The lid covers the service space behind a scrubber's seat and carries the warning beacon. Datum: the hinge axis at the rear, on the centreline.

- It closes on a tank rim 544 mm wide, with 45 mm corners in plan and a 12 mm rounded edge. The rim's top is 4 mm above the datum and its rear face 6 mm ahead.
- The seat's tank ends 188 mm ahead. Its sides rise to 20 mm, then slope inward at 47°; the lid continues that outline.
- Fittings inside reach 119 mm up.
- Hinge screws M5: x ±104 and ±136, 26 mm up. The two hinges hold 2 N m each, and the lid opens 93°.
- 22.5 mm holes: beacon (140 g) on top, 81 mm ahead; push button at the rear, 95 mm up.
- M5 knob: right slope, 161 mm ahead, 36 mm up.
- Indoor, splashed. 300 a year, with little tooling money.

An open shell at 300 a year suits thermoforming: one raised tool, 3 mm ABS sheet, then trimming and drilling. The tool touches the inside, so the accurate face is the one that lands on the tank's rounded rim.

Forming asks for draft and soft corners. The rear and sides lean in by 3°, and the upper edges are rounded to 20 mm. The 47° slopes run into the top through a 70 mm radius.

The top stands 140 mm above the hinge axis, so its underside clears the fittings by 18 mm. The front stays open and ends 4 mm short of the seat's tank.

About 0.17 m² of 3 mm sheet weighs 0.54 kg. With its fittings that is under 1 kg about 0.1 m from the hinges, roughly 1 N m against their 4 N m, so the lid stays where it is left.

The model, in CadQuery:

```python
"""Lid. X to the robot's left, Y rearward from its nose, Z up from the ground; the hinge axis lies at Y 1246, Z 958."""

import math
import cadquery as cq


def tan(degrees):
    return math.tan(math.radians(degrees))


def polar(r, degrees):
    return r * math.cos(math.radians(degrees)), r * math.sin(math.radians(degrees))


SIDES = (-1, 1)  # the robot's right, then its left
CLEARANCE = {3: 3.4, 4: 4.5, 5: 5.5, 6: 6.6, 8: 9, 10: 11}
PANEL_HOLE = 22.5
LENGTH = 1240
TANK_HALF = 272
TANK_CORNER = 45
TANK_TOP_Z = 962
SHOULDER_Z = 978
SHOULDER_SLOPE = 47
LID_Y = 1062
LID_Z = 958
LID_TOP = 1098
LID_WALL = 3
LID_DRAFT = 3
BEACON_Y, BUTTON_RISE, KNOB_AT = 1165, 95, (1085, 994)
HINGE_X, HINGE_Y, HINGE_SCREWS = 120, LENGTH + 6, [(-16, 26), (16, 26)]
FLAP_SCREWS = [(s * HINGE_X + x, z) for s in SIDES for x, z in HINGE_SCREWS]


def shoulders(top, radius):
    """The body's bevelled top, seen from the front."""
    half = TANK_HALF + 25
    eave = SHOULDER_Z - 25 * tan(SHOULDER_SLOPE)
    ridge = TANK_HALF - (top - SHOULDER_Z) / tan(SHOULDER_SLOPE)
    corners = [(half, 0), (half, eave), (ridge, top), (-ridge, top), (-half, eave), (-half, 0), (half, 0)]
    return cq.Sketch().polygon(corners).vertices(">Y").fillet(radius)


def on_rim(edge):
    """Whether an edge lies between the drafted walls and the bevelled top."""
    box = edge.BoundingBox()
    # the smooth seams along the top run its full length, over 200
    return box.zmin > TANK_TOP_Z and box.ylen < 200


def lid_skin():
    y0, y1 = LID_Y - 60, LENGTH + 1
    plan = cq.Sketch().rect(2 * (TANK_HALF + 1), y1 - y0).vertices().fillet(TANK_CORNER)
    top = cq.Workplane("XZ").placeSketch(shoulders(LID_TOP, 70)).extrude(-2 * LENGTH)
    return (
        cq.Workplane("XY", origin=(0, (y0 + y1) / 2, LID_Z - 1 / tan(LID_DRAFT)))
        .placeSketch(plan)
        .extrude(200, taper=LID_DRAFT)
        .intersect(top)
        .edges()
        .filter(on_rim)
        .fillet(20)
    )


rear_y, rear_z = polar(LENGTH - HINGE_Y, LID_DRAFT)
LID_REAR = cq.Plane(
    origin=(0, HINGE_Y + rear_y, LID_Z + rear_z),
    xDir=(-1, 0, 0),
    normal=(0, *polar(1, LID_DRAFT)),
)
knob_z, knob_x = polar(1, SHOULDER_SLOPE)
KNOB_FACE = cq.Plane(
    origin=(-TANK_HALF + (KNOB_AT[1] - SHOULDER_Z) / tan(SHOULDER_SLOPE), *KNOB_AT),
    xDir=(0, 1, 0),
    normal=(-knob_x, 0, knob_z),
)
LID_ROOF = cq.Plane(origin=(0, 0, LID_TOP), xDir=(1, 0, 0), normal=(0, 0, 1))


def drill(face, d, depth, spots):
    """Cutters that start 1 above a face and go depth into it."""
    return cq.Workplane(face).workplane(offset=1).pushPoints(spots).circle(d / 2).extrude(-(depth + 1))


lid_holes = [
    (LID_ROOF, PANEL_HOLE, [(0, BEACON_Y)]),
    (LID_REAR, PANEL_HOLE, [(0, BUTTON_RISE)]),
    (KNOB_FACE, CLEARANCE[5], [(0, 0)]),
    (LID_REAR, CLEARANCE[5], FLAP_SCREWS),
]

# an even wall, open below and to the front
space = cq.Workplane("XY", origin=(0, LID_Y, LID_Z)).box(
    2 * LENGTH, 2 * LENGTH - LID_Y, LENGTH - LID_Z, centered=(True, False, False)
)
lid = lid_skin().shell(-LID_WALL).intersect(space)

for face, d, spots in lid_holes:
    lid = lid.cut(drill(face, d, LID_WALL + 1, spots))

result = lid
```
